A spring bolt is the removable pivot for the hook of a tooth key. All positions run forward from the floor of its 3.4 mm bore, which is 29.5 mm deep.

- Two fixed supports with 3.0 mm holes hold it: one from 31.5 to 34.9 mm, the other from 37.9 to 41.3 mm.
- The hook's eye, 3.1 mm in bore and opening to 3.7 mm at its faces, lies in the gap between them. It may be 0.8 mm out of line when the bolt arrives.
- The hook pulls with 860 N across the bolt.
- Drawn back 6 mm, the bolt must leave the gap clear.
- A coil spring, 3.2 mm across, pushes from behind and needs 13.5 mm when shut.
- A stud draws the bolt. It stands at 15.5 mm when shut, with a 1.96 mm shoulder that ends 0.9 mm above the bolt's axis and an M1.6 thread that runs on to 1.5 mm below it. The shoulder must take the sideways blow when the bolt snaps shut.
- Lightly oiled, indoors; 200 a year.

Two diameters suit the two jobs. The body is 3.2 mm, floating in the 3.4 mm bore, and thick enough for the stud's thread. The pin is 2.9 mm, guided by the 3.0 mm supports.

The tip stands at 40.6 mm when shut: 2.7 mm into the far support, and 0.3 mm clear of the gap when drawn. Its last 0.8 mm tapers to 1.7 mm, so it enters an eye that is 0.8 mm out of line.

Resting at the middles of its two seats, the pin bends with about 960 N mm, or 960 / 2.39 = 400 MPa. I make it from 42CrMo4, turned, hardened and ground, so that it keeps its diameter under a swinging hook.

The stud's shoulder sits 0.7 mm deep in a 2 mm counterbore. The counterbore's wall takes the blow there, not the thread. Counterbore and thread are cut in one set-up before hardening. A small chamfer leads the rear into the bore.

The model, in CadQuery:

```python
"""Bolt, with its axis on X: the floor of its bore is at X = 87, forward is +X, and the stud comes in from +Z."""

import cadquery as cq

NOSE_X = 116.5
BORE_D = 3.4
CHEEK_BORE = 3
STUD_X = 102.5
BOLT_REAR, BOLT_TIP, BOLT_LEAD = 100.5, 127.6, 0.1  # a chamfer leads its rear into the bore
BOLT_SEAT, BOLT_SEAT_D = 0.9, 2  # counterbore, its floor above the axis: the stud's shoulder stops the bolt, not its thread
BOLT_D, BOLT_PIN = BORE_D - 0.2, CHEEK_BORE - 0.1  # the body floats, and the supports guide the pin
TAPER_L, TAPER_D = 0.8, 1.7  # the tip finds the hook's eye
STUD_D = 1.6


def bolt_outline(stock=0):
    """The bolt as (x, radius), from its tip to its rear; stock is left for grinding."""
    nose, body = BOLT_PIN / 2 + stock, BOLT_D / 2 + stock
    return [(BOLT_TIP, TAPER_D / 2), (BOLT_TIP - TAPER_L - stock, nose), (NOSE_X, nose), (NOSE_X, body),
            (BOLT_REAR + BOLT_LEAD + stock, body), (BOLT_REAR, BOLT_D / 2 - BOLT_LEAD)]


bolt = (
    cq.Workplane("XY")
    .polyline([(BOLT_REAR, 0), (BOLT_TIP, 0), *bolt_outline()])
    .close()
    .revolve(360, (0, 0, 0), (1, 0, 0))
    .copyWorkplane(cq.Workplane("XY", origin=(0, 0, BOLT_D / 2)))
    .pushPoints([(STUD_X, 0)])
    .cboreHole(STUD_D, BOLT_SEAT_D, BOLT_D / 2 - BOLT_SEAT)
)

result = bolt
```
